- Turning output flange and hollow shaft of a motor. Depths in millimetres below the output face.
- Load: four M4, 4.5 full thread, on a 48 circle; centred by a 37 spigot, 1.5 long.
- Two bearings, inner rings 40 × 43.6 × 7, at depths 7.5 and 16.7, with a spacer between. A lock ring, M39 × 0.75, clamps them from depth 23.7.
- Ring magnet, bore 37, at 27.5 to 33.5; fixed cover at 34.4.
- Steel rotor ring, 79/76, starts at 2.3. Its 42 magnets, 4.5 wide, start at 4.9 and need even spacing.
- Fixed stator iron, 55 to 72 diameter, starts at 4.9, with a key inward to radius 27; windings between radii 29 and 35.2 reach up to 2.8. Bearing tube, 52 to 55, starts at 7.5.
- Cables need a 30 passage.
- 3.7 N·m peak, 1.4 N·m tilt; 1,000 a year.

Shaft, ring seat and bore must run true together, so I turn them in one chucking from 6061-T6, and the output face in a second. Making flange and shaft as one piece saves a joint in the torque path.

The bore is 35 mm, leaving a 2.5 mm wall under the bearings. The wall falls to 1.4 mm at the thread relief and 0.8 mm at the tail, which only keeps cables off the ring magnet. The upper bearing stops against a 43 mm shoulder, so only its inner ring is touched.

Over the windings the plate is 1.6 mm thick. A 56 mm boss thickens it round the output threads, and a 53 mm hub below passes inside the stator's key. The threads' core holes break through that hub.

The spigot is 76.06 mm for a press fit in the steel ring. Its end is milled into a comb with 42 slots, 4.6 mm wide and 1 mm deep, which spaces the magnets and takes their torque.

CAD program (build123d, mm):

```python
"""Rotor cap. z runs up from the motor's rear face: the output face is at z = 36, so a depth below it is 36 - z."""

import math
from build123d import *

BODY_D = 79
HEIGHT = 36
RIM_H = 2.3
BORE_D = 35
RECESS_D, RECESS_DEPTH = 37, 2
EDGE, LEAD_IN, SEAM = 0.4, 0.3, 0.15  # chamfers
OUTPUT_PCD = 48
BOLTS, BOLT_ANGLE = 4, 45
FULL_THREAD, TAP_LEAD = 4.5, 1.8  # the tap's tip goes past the full thread by its lead
M4 = {"d": 4, "pitch": 0.7, "depth": FULL_THREAD + TAP_LEAD, "drilled": 7.5}
DRILL_POINT = 140
BEARING_ID = 40
BEARING_W = 7
RIB_T = 1.3
RIB_Z = 20.3
BEARING_DROP = 0.1  # under preload the upper inner ring stands so far below its outer ring
RIB_TOP_Z = RIB_Z + RIB_T
UPPER_BEARING_Z = RIB_TOP_Z - BEARING_DROP
TUBE_TOP_Z = UPPER_BEARING_Z + BEARING_W
STATOR_Z = 17.1
RING_ID, RING_PRESS = 76, 0.06
POLES = 42
MAGNET_L = 14
SEAM_Z = HEIGHT - RIM_H
MAGNET_TOP_Z = STATOR_Z + MAGNET_L
PLATE_T = 1.6
SPIGOT_D, SPIGOT_ID = RING_ID + RING_PRESS, 73
COMB_H, COMB_SLOT_W = 1, 4.6  # the comb spaces the magnets and takes their torque
HUB_D, HUB_Z = 53, 29  # turns inside the stator, clear of its key
BOSS_D, BOSS_Z = 56, 32.1  # above the stator, round the output threads, whose core holes go through the hub
JOURNAL_D = BEARING_ID - 0.01  # h6
SHOULDER_D, SHOULDER_Z = 43, TUBE_TOP_Z
LOCK_THREAD_D = 39
LOCK_THREAD_Z = 9
RELIEF_D, RELIEF_W, RELIEF_Z = 37.8, 1.5, 11.9
TAIL_D, TAIL_Z = 36.6, 2.2  # keeps the user's cables off the ring magnet
COMB_Z = MAGNET_TOP_Z - COMB_H
JOURNAL_Z = RELIEF_Z + RELIEF_W
CAP_OUTSIDE = [(TAIL_D, TAIL_Z, SEAM), (TAIL_D, LOCK_THREAD_Z, 0), (LOCK_THREAD_D, LOCK_THREAD_Z, 2 * LEAD_IN), (LOCK_THREAD_D, JOURNAL_Z, 0),
               (JOURNAL_D, JOURNAL_Z, LEAD_IN), (JOURNAL_D, SHOULDER_Z, 0),
               (SHOULDER_D, SHOULDER_Z, 0), (SHOULDER_D, HUB_Z, 0), (HUB_D, HUB_Z, LEAD_IN), (HUB_D, COMB_Z, 0),
               (SPIGOT_D, COMB_Z, EDGE), (SPIGOT_D, SEAM_Z, 0), (BODY_D, SEAM_Z, SEAM), (BODY_D, HEIGHT, EDGE)]
CAP_INSIDE = [(BORE_D, TAIL_Z, LEAD_IN), (BORE_D, HEIGHT - RECESS_DEPTH, LEAD_IN), (RECESS_D, HEIGHT - RECESS_DEPTH, 0), (RECESS_D, HEIGHT, EDGE)]


def polar(radius, angle, aside=0):
    """The point so far out along a ray, and so far to its left."""
    c, s = math.cos(math.radians(angle)), math.sin(math.radians(angle))
    return radius * c - aside * s, radius * s + aside * c


def bolt_circle(pcd, angle):
    return [polar(pcd / 2, angle + k * 360 / BOLTS) for k in range(BOLTS)]


OUTPUT_HOLES = bolt_circle(OUTPUT_PCD, BOLT_ANGLE)


def half_section(outside, inside):
    """The sketch that a turned piece is revolved from."""
    corners = outside + inside[::-1]
    with BuildSketch(Plane.XZ) as section:
        Polygon(*[(d / 2, z) for d, z, _ in corners], align=None)
        for d, z, size in corners:
            if size:
                chamfer(section.vertices().sort_by_distance((d / 2, z, 0))[0], size)
    return section.sketch


def drill_point(d):
    return d / 2 / math.tan(math.radians(DRILL_POINT / 2))


def stepped_hole(d, depth, core, drilled):
    """A hole that is tapped or reamed short of its drilled depth, from z = 0 downward."""
    with BuildPart() as hole:
        with BuildSketch(Plane.XZ):
            Polygon((0, 0), (0, -drilled - drill_point(core)), (core / 2, -drilled), (core / 2, -depth), (d / 2, -depth), (d / 2, 0), align=None)
        revolve(axis=Axis.Z)
    return hole.part


def tapped_hole(thread):
    return stepped_hole(thread["d"], thread["depth"], thread["d"] - thread["pitch"], thread["drilled"])


with BuildPart() as cap:
    revolve(half_section(CAP_OUTSIDE, CAP_INSIDE), Axis.Z)
    with BuildSketch(Plane.XY.offset(RELIEF_Z)):  # thread relief
        Circle(SHOULDER_D / 2)
        Circle(RELIEF_D / 2, mode=Mode.SUBTRACT)
    extrude(amount=RELIEF_W, mode=Mode.SUBTRACT)
    for inner_d, top in ((HUB_D, BOSS_Z), (BOSS_D, HEIGHT - PLATE_T)):
        with BuildSketch(Plane.XY.offset(COMB_Z)):  # room for the stack and its end turns
            Circle(SPIGOT_ID / 2)
            Circle(inner_d / 2, mode=Mode.SUBTRACT)
        extrude(amount=top - COMB_Z, mode=Mode.SUBTRACT)
    with BuildSketch(Plane.XY.offset(COMB_Z)), PolarLocations(RING_ID / 2, POLES):  # magnet comb
        Rectangle(COMB_SLOT_W, COMB_SLOT_W)
    extrude(amount=COMB_H, mode=Mode.SUBTRACT)
    with Locations(*[(x, y, HEIGHT) for x, y in OUTPUT_HOLES]):
        add(tapped_hole(M4), mode=Mode.SUBTRACT)

result = cap.part
```
